If a survey drone stops hard in its net, a wall must keep the 500 g battery out of the nose camera. Take the body's axis as datum, z up. The wall stands against the rear face of a ring frame whose opening has a radius of 23 mm, with side slots 8 mm high reaching y = ±31. Behind it, 44 mm square foam blocks press with up to 88 N; the battery spans z = −24 to 24. A horizontal tray, 3 mm thick with its top at z = 29, ends in a tenon 16 mm wide and 3 mm long that carries the wall. The body's inner radius here is 33.8 mm, and a 3.6 mm hose and some leads pass at y = ±27. Make 40 a year.

The frame does the holding; the wall only has to bridge its opening. A plain plate of 3 mm plywood, laser-cut and varnished, is enough, and 3 mm equals the tenon's length, so the joint ends flush.

The load of 88 N over 44 × 44 mm is 0.045 MPa. Taken as a round plate resting on a 23 mm radius, it sees 1.24 × 0.045 × 23² / 3² = about 3.3 MPa, which is little for plywood.

The plate is 48 mm wide, so it leaves about 1 mm to the hose. It reaches from z = 29, level with the tray's top, down to z = −24, level with the battery's underside. Its corners are cut to a 33 mm radius, to clear the body by 0.8 mm, and still overlap the frame by 10 mm.

A notch of 16.2 × 3 mm at the top takes the tray's tenon and is glued.

The model, in build123d:

```python
"""Battery bulkhead. The closed wall ahead of the pack, glued on the tray's tenon.

Drawn flat, with its origin on the body's axis: y here is the body's z, and z here runs aft through the plate.
"""

from build123d import *

GAP = 0.2  # play of the tenon in its notch, on the width
PLY = 3
TRAY_Z = 26
TRAY_TOP = TRAY_Z + PLY
TRAY_TENON = 16
BULKHEAD_W, BULKHEAD_R = 48, 33
BATTERY = (96, 47, 48)

with BuildPart() as bulkhead:
    with BuildSketch():
        with Locations((0, TRAY_TOP)):
            Rectangle(BULKHEAD_W, TRAY_TOP + BATTERY[2] / 2, align=(Align.CENTER, Align.MAX))
            Rectangle(TRAY_TENON + GAP, PLY, align=(Align.CENTER, Align.MAX), mode=Mode.SUBTRACT)
        Circle(BULKHEAD_R, mode=Mode.INTERSECT)
    extrude(amount=PLY)

result = bulkhead.part
```
